Six of these hold the barrel of an electric cylinder between its drive housing and its front cap. Taking the housing's end face as zero, the barrel, 60 mm in diameter, stands on it, and the cap's outer face is at 283 mm. The rods stand on a circle of 73 mm diameter. The aluminium housing has M6 threads 13 mm deep, the cap has 6.6 mm holes, and M6 dome nuts with 7.2 mm of depth go on outside. If the piston runs into its front stop, the drive pulls on the cap with up to 4,320 N, shared by the six. They are in the open in a workshop and are handled during service. The need is 720 a year.

At the front stop each rod takes 4,320 / 6 = 720 N. Over the 20.1 mm² stress area of an M6 thread that is 36 MPa, so M6 is ample and strength does not decide the material. Stainless 303 does: it needs no coating in the open and threads easily.

The rod is plain 6 mm bright bar, cut to length and threaded at both ends, with nothing to turn between. On the 73 mm circle it passes the barrel with 3.5 mm of air.

Length follows from the two ends. It goes 12 mm into the housing, two diameters in aluminium and short of the thread's bottom. At the cap it stands out 5.5 mm, which leaves 1.7 mm in the dome nut, so the nut clamps the cap before it bottoms. In all that is 300.5 mm.

The threads are 14 mm long at both ends, so either end can go into the housing.

CAD program (FreeCAD, mm):

```python
"""Lower tie rod."""

import FreeCAD as App
import Part
from FreeCAD import Vector

barrel_z = 237
cap_z, cap_t = 510, 10
tie, tie_out = 6, 5.5
PITCH = {3: 0.5, 4: 0.7, 5: 0.8, 6: 1, 8: 1.25, 10: 1.5}

cap_top = cap_z + cap_t
tie_z = barrel_z - 2 * tie

# From its end in the housing.
length = cap_top + tie_out - tie_z
edge = 0.6 * PITCH[tie]

piece = Part.makeCylinder(tie / 2, length, Vector(0, 0, 0))
rims = [e for e in piece.Edges if isinstance(e.Curve, Part.Circle)]
result = piece.makeChamfer(edge, rims)
Part.show(result)
```
